- Cover between the feet of a toy robot figure. It hides the battery hood and closes the feet's open inner sides.
- Datum: x to the rear, y from the middle plane, z from the floor.
- Stands on a sole at z = 5.1. Four bosses, 5.2 mm across with screw holes, rise to z = 12.1 at (-38, ±25.5) and (51.6, ±25.5).
- Hood below: 21.2 mm wide, top at z = 23.1. A loop of lead rises to z = 42 near x = 22.
- Foot rims at y = ±20.5. Only lugs, and trim ahead of x = -62, may go wider.
- Leg walls above: underside at z = 44.4, from y = ±18 outward, x -26 to 48.
- Four wires, up to 1.2 mm thick, leave on the left near x = -30, z = 27; two enter opposite.
- During assembly it holds up a leg panel by its tongue: x -22 to -6, y -16 to -14.4, tip at z = 39.
- Handling and a 750 mm fall; 100,000 a year.

This is a cover with several jobs and little load, so I make it a hollow ABS moulding, 1.6 mm thick and open below. One core then forms the whole inside.

Over the lead's loop the top lies at about z = 46, and it slopes to 43.7 at the sides, which passes under the leg walls. The main sides stay within 20 mm of the middle, 0.5 mm clear of the foot rims.

Four hollow lugs fit over the bosses and take screws from above. Short webs tie them to the sides. The wires pass through a slot in each side, 4.9 mm wide at their height and open at the bottom, so the block drops over leads that are already laid. A slot in the top, 16.3 x 1.8 mm, takes the panel's tongue with 0.1 mm to spare on each face. Faceted edges, the raised front and its two small side tabs are styling.

CAD program (CadQuery, mm):

```python
"""Centre block."""

import math
from itertools import combinations, permutations
import cadquery as cq


def tan(degrees):
    return math.tan(math.radians(degrees))


THIN = 1.6
RIB_DRAFT = 0.6
SHUT = 3  # the lean of edges at which one half of the mould shuts on the other
COVE = 0.8
SCREW = 2.6
PLAY = 0.15
SOLE_Z = 3.5
SHIN_RIM = 22
SHIN_TONGUE, SHIN_TONGUE_L = [(19, 47.2), (14.4, 47.2), (14.4, 39), (16, 39), (16, 45.6), (19, 45.6)], 16  # stands the left guard in the centre block
BLOCK = [[(-66, 18.5, 49), (-73, 19.3, 39), (-73.3, 19.7, 12), (-36, 19.3, 43.8), (-36, 12, 46), (-66.5, 10, 51)],
         [(-45, 19.2, 43.7), (45, 19.2, 43.7), (55, 19.4, 37), (57, 19.8, 10), (-45, 12, 46), (40, 12, 45.5)],
         [(-67, 5, 54.5), (-68.5, 7, 50), (-18, 5, 48), (-18, 8, 45.5)], [(-71, 24, 30), (-63, 24, 30), (-71, 19, 33), (-63, 19, 33)]]
SOLE_TOP, EAR_TOP = SOLE_Z + THIN, 13.7
BLOCK_EARS = [(-38, 25.5), (51.6, 25.5)]


def panel(points):
    return cq.Face.makeFromWires(cq.Wire.makePolygon([cq.Vector(p) for p in points], close=True))


def sewn(faces):
    return cq.Solid.makeSolid(cq.Shell.makeShell(faces))


def pad(x0, x1, y0, y1, level, z0, z1, draft):
    """An oblong pad from z0 up to z1. Its outline holds at level, and its sides lean inward as they rise."""
    grow = 2 * (level - z0) * tan(draft)
    return (
        cq.Workplane("XY", origin=((x0 + x1) / 2, (y0 + y1) / 2, z0))
        .rect(x1 - x0 + grow, y1 - y0 + grow)
        .extrude(z1 - z0, taper=draft)
    )


def turned(profile, at=(0, 0)):
    """A profile (radius, z) turned about an upright axis."""
    return cq.Workplane("XZ", origin=(*at, 0)).polyline(profile).close().revolve(360, (0, 0, 0), (0, 1, 0))


def facets(planes):
    """The corners of each face of the convex body behind the planes (normal, distance)."""
    out = []
    for k, (n, c) in enumerate(planes):
        u = n.cross(cq.Vector(0.31, 0.53, 0.79)).normalized() * 2000
        v = n.cross(u)
        ring = [(n * c + w).toTuple() for w in (u + v, v - u, -u - v, u - v)]
        for m, e in [(m.toTuple(), e) for m, e in planes[:k] + planes[k + 1:]]:
            over = [sum(a * b for a, b in zip(p, m)) - e for p in ring]
            cut = []
            for i, p in enumerate(ring):
                if over[i - 1] * over[i] < 0:
                    cut.append(tuple(a + (b - a) * over[i - 1] / (over[i - 1] - over[i]) for a, b in zip(ring[i - 1], p)))
                if over[i] <= 0:
                    cut.append(p)
            ring = cut
        out.append([p for i, p in enumerate(ring) if math.dist(p, ring[i - 1]) > 1e-6])
    return out


def convex(planes, ease=0.0):
    """The convex body behind the planes; ease breaks its edges, but for those of the first plane."""
    rings = facets(planes)
    if ease:
        for (i, a), (j, b) in combinations(list(enumerate(rings))[1:], 2):
            shared = [p for p in a if any(math.dist(p, q) < 1e-5 for q in b)]
            if len(shared) == 2 and math.dist(*shared) > 3 and math.degrees(planes[i][0].getAngle(planes[j][0])) > 28:
                n = (planes[i][0] + planes[j][0]).normalized()
                planes = planes + [(n, n.dot(cq.Vector(shared[0])) - ease * math.sin(n.getAngle(planes[i][0])))]
        rings = facets(planes)
    return sewn([panel(ring) for ring in rings if len(ring) > 2])


def flanks(points, draft):
    """Drafted planes through the outermost edges of the points."""
    points, planes = [cq.Vector(p) for p in points], []
    for a, b in permutations(points, 2):
        out = (b - a).cross(cq.Vector(0, 0, 1))
        if out.Length > 1e-6 and all(out.dot(p - a) < -1e-6 or abs(out.dot(p - a)) <= 1e-6 and (p - a).dot(b - p) >= 0 for p in points):
            out = out.normalized()
            up = out.cross(b - a).normalized()
            lean = max(min(math.sin(math.radians(draft)) / up.z, 0.7), -0.7)
            n = out * math.sqrt(1 - lean ** 2) + up * lean
            planes.append((n, max(n.dot(a), n.dot(b))))
    return planes


def gem(points, wall=0.0, base=0.0, draft=1, ease=0.0):
    """A faceted boss over the points, with drafted flanks down to base; with wall, the room in it."""
    corners, tops = [cq.Vector(p) for p in points], []
    for a, b, c in combinations(corners, 3):
        n = (b - a).cross(c - a)
        size, n = n.Length, n * math.copysign(1 / max(n.Length, 1e-9), n.z)
        if n.z > math.sin(math.radians(draft + 1)) and all(n.dot(p - a) < 1e-6 for p in corners):
            tops.append((size, n, n.dot(a)))
    planes = flanks(points, draft)
    for _, n, c in sorted(tops, key=lambda t: -t[0]):
        if all(math.degrees(n.getAngle(m)) > 5 for m, _ in planes):
            planes.append((n, c))
    return convex([(cq.Vector(0, 0, -1), -base)] + [(n, c - wall) for n, c in planes], 0 if wall else ease)


def hollow(points, wall, base=0.0, draft=1):
    """The room in a faceted boss, with its corners rounded."""
    cell = gem(points, wall + COVE, base - 1, draft)
    skins = cq.Workplane(obj=cell).shell(COVE).shells().vals()
    room = cq.Solid.makeSolid(max(skins, key=lambda s: s.Area()))
    above = cq.Workplane("XY", origin=(0, 0, base)).box(300, 300, 100, centered=(True, True, False))
    return cq.Workplane(obj=room).intersect(above)


def twin(points):
    """Points with their mirror images across y."""
    return [*points, *((p[0], -p[1], *p[2:]) for p in reversed(points) if p[1])]


def ear(at):
    """A hollow lug that fits over a boss of the chassis: its outside, and its socket and hole."""
    r = SCREW + 1.6
    lug = turned([(0, EAR_TOP), (r, EAR_TOP), (r + (EAR_TOP - SOLE_TOP) * tan(1), SOLE_TOP), (0, SOLE_TOP)], at)
    socket = turned([(0, SOLE_TOP), (SCREW + 0.6, SOLE_TOP), (SCREW + 0.3, SOLE_TOP + 0.3), (SCREW + 0.15, EAR_TOP - THIN), (SCREW / 2 + 0.15, EAR_TOP - THIN), (SCREW / 2 + 0.15, EAR_TOP), (0, EAR_TOP)], at)
    return lug, socket


def block_notches():
    """Ways for the leads that cross to the left leg, and the slot for the left shin guard's tongue."""
    outer, inner = SHIN_TONGUE[3][0] + 0.1, SHIN_TONGUE[2][0] - 0.1
    way = pad(-32.2, -27.3, 17, 21, 26, -2, 29, SHUT)
    slot = pad(-SHIN_RIM - PLAY, SHIN_TONGUE_L - SHIN_RIM + PLAY, -outer, -inner, 46.5, 41, 46.5, RIB_DRAFT)
    return [way, way.mirror("XZ"), slot]


gems, lugs, rooms = cq.Workplane("XY"), cq.Workplane("XY"), cq.Workplane("XY")
for g in BLOCK:
    gems.add(gem(twin(g), base=SOLE_TOP, draft=1, ease=0.6))
    rooms.add(hollow(twin(g), THIN, SOLE_TOP, 1))
for at in twin(BLOCK_EARS):
    lug, socket = ear(at)
    lugs.add(lug)
    rooms.add(socket)
for x, y in BLOCK_EARS:
    web = pad(x - 1.5, x + 1.5, 19, y - 3, SOLE_TOP, SOLE_TOP, EAR_TOP - 1, 1)
    lugs.add(web).add(web.mirror("XZ"))
for notch in block_notches():
    rooms.add(notch)

result = cq.Workplane("XY").union(gems).union(lugs).cut(rooms)
```
